Design the sliding jaw of a gripper; three work at 120° round one axis. Distances run inwards from the jaw's outer end face, heights up from its underside.

- Channel: 27 wide, 21.5 high, aluminium on top and sides, a hardened cover below.
- Open, the end face is at radius 67; it travels 9.4 mm inwards. The jaws must not meet.
- Drive: a wedge with an inclined T-slot, 14.4 wide and 4 thick with an 8.6 mm neck. The slot's floor lies 59.8 mm in at height 0 and leans outwards by 38° as it rises. The wedge's flank is 9.5 mm outside that floor. The jaw enters the slot with its upper end first.
- Finger on the end face: two M6 screws at height 8.2 and two 5 mm pins at height 17.2, each pair 17.2 mm apart.
- Moment 85 N m from the finger; pull 1.9 kN square to the slot.
- Grease, some chips.
- 900 a year.

The jaw slides under load with chips about, yet its end needs threads. I mill it from 16MnCr5, case-harden it with the holes plugged, and grind the slides.

The bar is 26.94 by 21.44 mm, so it has 0.06 mm of play each way. Its inner end is cut at 38°, parallel to the wedge's flank and 0.5 mm clear of it.

From there a 7 mm neck carries a T-head, 14 mm wide and 3.96 mm thick. That leaves 0.04 mm between the slot's floor and lips, so little motion is lost on reversal. The head's upper end is bevelled to find the slot, and the corners beside the neck have 0.5 mm radii.

The jaw is 53 mm long. Fully in, its nose is 67 - 9.4 - 53 = 4.6 mm from the axis. Noses 14 mm wide would touch at 4.0 mm, so they stay about 1 mm apart.

The part in build123d (millimetres):

```python
"""Jaw."""

import math
from build123d import *

EDGE, LEAD_IN, ROOT = 0.3, 0.5, 0.5  # broken edges, lead-in chamfers, inside radii of hardened pieces
CHANNEL_W, CHANNEL_H = 27, 21.5
WEDGE_ANGLE = 38
WEDGE_GAP = 0.5
SLOT_R = 6
SLOT_T = 4
HOOK_W, HOOK_NECK, HOOK_PLAY, HOOK_SHOULDER, HOOK_HEEL = 14, 7, 0.04, 10, 4
HOOK_LEAD, HOOK_LEAD_H = 0.8, 2  # the bevel that leads the hook under the wedge's lips
SLOPE = math.tan(math.radians(WEDGE_ANGLE))
JAW_END, JAW_PLAY = 67, 0.06
JAW_L = 53
JAW_W, JAW_H = CHANNEL_W - JAW_PLAY, CHANNEL_H - JAW_PLAY
HOLE_PITCH, SCREW_DROP, PIN_DROP = 17.2, 13.3, 4.3  # drops count down from the finger's top
SCREW_D = 6
PIN_D = 5
JAW_THREAD = 15
JAW_DRILL = 5
JAW_DRILLED = 18
JAW_PIN_DEPTH = 12
COVER_RECESS_H = 2
FINGER_H = 67
BODY_Z = FINGER_H - CHANNEL_H
JAW_Z = BODY_Z + JAW_PLAY / 2
WEDGE_Z = BODY_Z - COVER_RECESS_H + WEDGE_GAP
HOLE_YS = (-HOLE_PITCH / 2, HOLE_PITCH / 2)


def hook_x(offset, z):
    """x in the jaw, at its height z, of the plane that lies offset outside the floor of the wedge's slot."""
    return SLOT_R + offset / math.cos(math.radians(WEDGE_ANGLE)) + (JAW_Z + z - WEDGE_Z) * SLOPE - JAW_END


def section(*points):
    """A closed outline in the XZ plane."""
    with BuildSketch(Plane.XZ) as sketch:
        with BuildLine():
            Polyline(*points, close=True)
        make_face()
    return sketch.sketch


front, back = HOOK_PLAY / 2, SLOT_T - HOOK_PLAY / 2
nose_z, lead_z = (-JAW_L - hook_x(front, 0)) / SLOPE, JAW_H - HOOK_LEAD_H
with BuildPart() as jaw:
    # The bar that slides, with its inclined shoulder
    extrude(section((0, 0), (0, JAW_H), (hook_x(HOOK_SHOULDER, JAW_H), JAW_H), (hook_x(HOOK_SHOULDER, 0), 0)), JAW_W / 2, both=True)
    chamfer(jaw.edges().filter_by(Axis.X) + jaw.faces().sort_by(Axis.X)[-1].edges(), EDGE)
    # Neck and head of the T-hook, which enters the wedge with its upper end
    extrude(section((-JAW_L, 0), (-JAW_L, nose_z), (hook_x(front, JAW_H), JAW_H), (-JAW_L / 2, JAW_H), (-JAW_L / 2, 0)), HOOK_NECK / 2, both=True)
    extrude(section((-JAW_L, HOOK_HEEL), (-JAW_L, nose_z), (hook_x(front, JAW_H), JAW_H), (hook_x(back - HOOK_LEAD, JAW_H), JAW_H),
                    (hook_x(back, lead_z), lead_z), (hook_x(back, HOOK_HEEL), HOOK_HEEL)), HOOK_W / 2, both=True)
    chamfer(jaw.edges().filter_by(Axis.X).group_by(Axis.Z)[-1].filter_by(lambda e: abs(abs(e.center().Y) - HOOK_W / 2) < 0.01), LEAD_IN)
    beside_neck = jaw.edges().filter_by(lambda e: all(abs(abs(v.Y) - HOOK_NECK / 2) < 0.01 for v in e.vertices()))
    fillet(beside_neck.filter_by(Axis.Y, reverse=True).filter_by(lambda e: e.is_interior), ROOT)
    with Locations(Plane.YZ):
        with Locations(*[(y, FINGER_H - JAW_Z - SCREW_DROP) for y in HOLE_YS]):
            CounterSinkHole(SCREW_D / 2, SCREW_D / 2 + EDGE, JAW_THREAD, 90)
            Hole(JAW_DRILL / 2, JAW_DRILLED)
        with Locations(*[(y, FINGER_H - JAW_Z - PIN_DROP) for y in HOLE_YS]):
            CounterSinkHole(PIN_D / 2, PIN_D / 2 + EDGE, JAW_PIN_DEPTH, 90)

result = jaw.part
```
